- Job: hold a plastic toothed rack in line on top of a steel frame bar, from its outer side.
- The frame bar is 15 mm wide and 480 mm long. The rack, 12 x 12 mm, lies flush with the bar's inner face.
- The rack has seven M3 threads in its outer side, 8 mm deep, every 70 mm from the middle, 4.5 mm above the bar.
- A moving cheek passes 2.5 mm above the tooth tips and overhangs the bar by 2 mm. Nothing may stand out beyond the bar's outer face.
- Drive force along the rack: up to 12 N, reversing.
- Dry laboratory, occasional splashes. 300 a year.

The rack leaves a strip 3 mm wide on the bar, so a 3 x 12 mm steel flat fills it and ends flush outside. Its top is level with the tooth tips, which keeps the 2.5 mm under the passing cheek. S235 welds directly to the steel frame and is powder coated with it.

The flat is sawn to 480 mm and drilled at seven places, 70 mm apart and 4.5 mm up. Screw heads may not stand out, so each 3.4 mm hole is countersunk to 6.72 mm for an M3 flat head. The 90° cone is 1.66 mm deep, which leaves 1.34 mm of full wall under it. An M3 x 10 screw then reaches 7 mm into the rack's 8 mm thread. Seven screws share 12 N, under 2 N each, so their spacing serves to keep the plastic straight.

The part in FreeCAD (millimetres):

```python
"""Rail."""

import FreeCAD as App
import Part
from FreeCAD import Vector

CLEAR = {2.5: 2.9, 3: 3.4, 4: 4.5, 5: 5.5}  # clearance holes for screws
FRAME_L = 480
RAIL_T = 3
RACK_H = 12
RACK_SCREWS = [70 * k for k in range(-3, 4)]
RACK_SCREW_Z = 4.5
SINK = 6.72  # countersink for ISO 10642 M3

rail = Part.makeBox(RAIL_T, FRAME_L, RACK_H, Vector(-RAIL_T / 2, -FRAME_L / 2, 0))
sink_depth = (SINK - CLEAR[3]) / 2  # 90 degree countersink
for y in RACK_SCREWS:
    p = Vector(-RAIL_T / 2, y, RACK_SCREW_Z)
    rail = rail.cut(Part.makeCylinder(CLEAR[3] / 2, RAIL_T, p, Vector(1, 0, 0)))
    rail = rail.cut(Part.makeCone(SINK / 2, CLEAR[3] / 2, sink_depth, p, Vector(1, 0, 0)))

result = rail
Part.show(result)
```
